Design the rear panel of a fan module. Datum: the chassis' rear face at the middle of an 80.8 x 40.8 bay; depths run inward, and x to the right as seen from inside the switch.

- Right wall: notch at mid-height, 3 high, 1.5 deep, 9 long, to bar upside-down entry.
- Chassis below the bay: 0.8.
- Screen at depth 14; its 0.4 skirts reach back to 9.4, 0.6 inside 80 x 40. Gaskets lie on the skirts and cross a gap 4.8 wide in the middle of the top and bottom ones, where the panel must back them.
- Screws 3 x 25 at (±36, ±16) and (-4, 16); 3 mm rod at (-4, -16); locate a 3.5 hole at (4, 16).
- Latch: 1.5 thick, depth 3.4 to 13.35, height -15 to 17, sliding down 2.5 on a 3 x 0.5 strip; tooth through the top; stem out at 11 to 15. Spring 4.5 x 12 stands at height -5.4.
- Handle foot: 7 wide, height -13.5 to 7, 3 mm screws from inside at -10 and 3.5, 100 N pull.
- Button 10 x 6.5 before the stem.

Air both sides. V0, 60,000 a year.

Everything that moves or screws from inside opens toward the screen, so the panel moulds as a straight pull in PC-ABS V0.

A flange 2 thick, 83 x 42.4, ends the travel; its lip is 1.1, but 0.5 below, where the chassis has only 0.8. Behind it a band of 80 x 40 centres the module with 0.4 a side, and a key 1.6 high fits the notch. Further in, the body steps down to sit inside the screen's skirts.

A middle post 9 wide leaves an air passage on each side. It holds the latch in a slot 1.8 wide, the spring's pocket and a bed for the strip. A window stops the stem at both ends of its 2.5 travel. The handle sits 0.8 deep, with 2 mm of plastic under its screw heads.

The screw behind the button is sunk 2.6, so its 2.4 head lies below the surface. One cored boss ends in a 3.2 dowel.

CAD program (FreeCAD, mm):

```python
"""Bezel. Its origin lies on the bay's centre line in the flange's outer face, 2 outside the brief's datum.

z points into the switch, so it is the brief's depth plus 2; y points up.
"""

import math
import FreeCAD as App
import Part
from FreeCAD import Vector

DRAFT = 0.6
LEAN = math.tan(math.radians(DRAFT))
WALL, EDGE = 1.6, 0.5
FAN = 40
FAN_PITCH = 32
AXIS = FAN / 2  # height of the fans' axes, and their distance from the middle
CORNER = (FAN - FAN_PITCH) / 2
BOSS = 6.4
SCREW_CLEAR = 3.4
SCREW_HEAD = 5.6
SCREW_HEAD_H = 2.4
PILOT_DEPTH = 9
HOLES = [(x + a * FAN_PITCH / 2, b * FAN_PITCH / 2) for x in (-AXIS, AXIS) for a in (-1, 1) for b in (-1, 1)]
DOWEL_HOLE = (CORNER, FAN_PITCH / 2)
BAY_PLAY, SQUEEZE = 0.4, 0.5
GASKET_T = 1.5
SKIRT_IN = GASKET_T - SQUEEZE - BAY_PLAY  # the skirts lie so far inside the fans' outline
LIFT = GASKET_T - SKIRT_IN  # bottom gasket and flange stand so far below the fans
SCREEN_T = 0.4
SCREEN_R = 0.4
SCREEN_SKIRT = 5
SKIRT_GAP = 4.8
BEZEL_DEPTH, FLANGE_T, FLANGE = 16, 2, 1.5  # the flange meets the chassis and ends the module's travel
BAND = BEZEL_DEPTH + SCREEN_T - SCREEN_SKIRT - 0.3  # to this depth it is as large as the fans, and centres the module in the bay's mouth
SEAT, SEAT_WALL, SEAT_ROUND = SKIRT_IN + SCREEN_T + 0.1, 1.4, 2  # under the skirts
POST, SINK, KEY = 9, SCREW_HEAD_H + 0.2, 1.6  # the key fits a notch in the bay's right wall only
DOWEL, DOWEL_LENGTH = 3.2, 2.8
LATCH_T, LATCH_PLAY, LATCH_TRAVEL = 1.5, 0.15, 2.5  # the tooth stands 2 into the bay's roof and sinks 0.5 below it
TOOTH_BACK = 5.4
LATCH_BODY = (-15, 17)
STEM = (11, 15)
STRIP_T = 0.5
STRIP_W = 3
STRIP_PLAY = 0.35
SPRING = 4.5
SPRING_FITTED = 12
POCKET, SPRING_SEAT, SPRING_SLACK = SPRING + 0.7, -5.4, 0.3  # the spring is captive in a window of the latch
SPRING_TOP = SPRING_SEAT + SPRING_FITTED
HANDLE_W = 7
HANDLE_BAR = 4.5
HANDLE_SEAT = 0.8
FINGER_L = 22
FINGER_H = 18
FINGER_AT = (PILOT_DEPTH + WALL + FINGER_L / 2, HANDLE_BAR + FINGER_H / 2 - AXIS)
FOOT = (-13.5, FINGER_AT[1] + FINGER_H / 2 + HANDLE_BAR)
HANDLE_HOLES = [FOOT[0] + HANDLE_W / 2, FOOT[1] - HANDLE_W / 2]
HANDLE_FLOOR = HANDLE_SEAT + 2


def outline(x0, x1, y0, y1, z, radius=0):
    """A rectangular wire at the height z, with rounded corners if there is a radius."""
    if not radius:
        return Part.makePolygon(
            [Vector(x0, y0, z), Vector(x1, y0, z), Vector(x1, y1, z), Vector(x0, y1, z), Vector(x0, y0, z)]
        )
    arcs = [
        Part.makeCircle(radius, Vector(x, y, z), Vector(0, 0, 1), angle, angle + 90)
        for x, y, angle in (
            (x1 - radius, y1 - radius, 0),
            (x0 + radius, y1 - radius, 90),
            (x0 + radius, y0 + radius, 180),
            (x1 - radius, y0 + radius, 270),
        )
    ]
    edges = []
    for arc, following in zip(arcs, arcs[1:] + arcs[:1]):
        edges += [arc, Part.makeLine(arc.Vertexes[-1].Point, following.Vertexes[0].Point)]
    return Part.Wire(edges)


def drafted(x0, x1, y0, y1, start, end, lean, radius=0):
    """A block with this outline at the height start, whose sides lean inwards on the way to end."""
    outlines = []
    for z, inset in ((start, 0), (end, abs(end - start) * lean)):
        rounding = radius - inset if radius else 0
        outlines.append(outline(x0 + inset, x1 - inset, y0 + inset, y1 - inset, z, rounding))
    return Part.makeLoft(outlines, True, True)


def edges_at(shape, z):
    """The edges that lie at the height z."""
    return [edge for edge in shape.Edges if all(abs(v.Z - z) < 1e-5 for v in edge.Vertexes)]


slot, inside = LATCH_T + 2 * LATCH_PLAY, AXIS - SEAT - SEAT_WALL
bezel = Part.Face(
    outline(-FAN - FLANGE, FAN + FLANGE, -AXIS - LIFT, AXIS + FLANGE, 0, CORNER)
).extrude(Vector(0, 0, FLANGE_T))
bezel = bezel.makeFillet(0.8, edges_at(bezel, 0))
for inset, radius, start, end in ((0, CORNER, FLANGE_T, BAND), (SEAT, SEAT_ROUND, BAND, BEZEL_DEPTH)):
    step = drafted(inset - FAN, FAN - inset, inset - AXIS, AXIS - inset, start, end, LEAN, radius)
    bezel = bezel.fuse(step.makeChamfer(SCREEN_R, edges_at(step, end)))

# pads carry the gaskets over the gaps in the skirts
pad = (SKIRT_GAP - 0.6) / 2
bezel = bezel.fuse(
    drafted(-pad, pad, SKIRT_IN - AXIS, AXIS - SKIRT_IN, BAND, BEZEL_DEPTH - STRIP_T, LEAN)
)
# the key
bezel = bezel.fuse(drafted(FAN - FLANGE, FAN + FLANGE, -KEY / 2, KEY / 2, FLANGE_T, BAND - EDGE, LEAN))
bezel = bezel.removeSplitter()

# two air passages
passage = drafted(POST / 2, AXIS + inside, -inside, inside, BEZEL_DEPTH, 0, LEAN, 1).fuse(
    drafted(slot / 2 + WALL, POST, FOOT[1] + WALL, AXIS - CORNER - BOSS / 2 - 0.2, BEZEL_DEPTH, 0, LEAN, 0.8)
)
half = CORNER + BOSS / 2
for x in (0, FAN):
    for y in (-AXIS, AXIS):
        passage = passage.cut(drafted(x - half, x + half, y - half, y + half, BEZEL_DEPTH, 0, -LEAN, BOSS / 2))
passage = passage.removeSplitter()
bezel = bezel.cut(passage).cut(passage.mirror(Vector(0, 0, 0), Vector(1, 0, 0)))

for x, y in HOLES:
    if (x, y) != DOWEL_HOLE:
        bezel = bezel.cut(
            Part.makeCone(SCREW_CLEAR / 2 + BEZEL_DEPTH * LEAN, SCREW_CLEAR / 2, BEZEL_DEPTH, Vector(x, y, 0))
        )

# this boss is cored, and ends in a dowel for screen and duct
core = Part.makeCone(DOWEL / 2, DOWEL / 2 - BEZEL_DEPTH * LEAN, BEZEL_DEPTH - WALL, Vector(*DOWEL_HOLE, 0))
dowel = Part.makeCylinder(DOWEL / 2, DOWEL_LENGTH, Vector(*DOWEL_HOLE, BEZEL_DEPTH))
dowel = dowel.makeChamfer(EDGE, edges_at(dowel, BEZEL_DEPTH + DOWEL_LENGTH))
bezel = bezel.cut(core).fuse(dowel)

for hole in HANDLE_HOLES:  # the handle's screws are driven from inside, before the latch goes in
    for across, floor in ((SCREW_CLEAR, 0), (SCREW_HEAD + 0.4, HANDLE_FLOOR)):
        bezel = bezel.cut(
            Part.makeCone(across / 2, across / 2 + BEZEL_DEPTH * LEAN, BEZEL_DEPTH, Vector(0, hole, floor))
        )

bottom = LATCH_BODY[0] - LATCH_TRAVEL - 0.2
for half, low, high, back in (
    (slot / 2, bottom, AXIS, TOOTH_BACK - LATCH_PLAY),  # the latch's guide, and the tooth's way out
    (slot / 2, bottom, LATCH_BODY[0], HANDLE_FLOOR),  # coring behind it
    (POCKET / 2, SPRING_SEAT, SPRING_TOP + 0.4, HANDLE_FLOOR),  # the spring's pocket
    (STRIP_W / 2 + STRIP_PLAY, -AXIS, AXIS, BEZEL_DEPTH - STRIP_T),  # the strip's bed
):
    bezel = bezel.cut(drafted(-half, half, low, high, back, BEZEL_DEPTH, -LEAN))

# a lead-in lifts the spring onto its seat
lead_in = Part.makePolygon(
    [
        Vector(-POCKET / 2, SPRING_SEAT, BEZEL_DEPTH),
        Vector(-POCKET / 2, SPRING_SEAT - 2 * SPRING_SLACK, BEZEL_DEPTH),
        Vector(-POCKET / 2, SPRING_SEAT, BEZEL_DEPTH - 2),
        Vector(-POCKET / 2, SPRING_SEAT, BEZEL_DEPTH),
    ]
)
bezel = bezel.cut(Part.Face(lead_in).extrude(Vector(POCKET, 0, 0)))
# the ends of this window stop the latch's stem
bezel = bezel.cut(
    Part.makeBox(
        slot, STEM[1] - STEM[0] + LATCH_TRAVEL, TOOTH_BACK, Vector(-slot / 2, STEM[0] - LATCH_TRAVEL, 0)
    )
)
# the screw under the button is sunk
half, middle = CORNER + (BOSS + 1) / 2, FAN_PITCH / 2 - 0.2
bezel = bezel.cut(
    Part.Face(
        outline(-half, half, middle - (BOSS + 0.4) / 2, middle + (BOSS + 0.4) / 2, 0, EDGE)
    ).extrude(Vector(0, 0, SINK))
)
# the handle's seat
bezel = bezel.cut(
    Part.makeBox(
        HANDLE_W + 0.2,
        FOOT[1] - FOOT[0] + 0.2,
        HANDLE_SEAT,
        Vector(-(HANDLE_W + 0.2) / 2, FOOT[0] - 0.1, 0),
    )
)

result = bezel.removeSplitter()
Part.show(result)
```
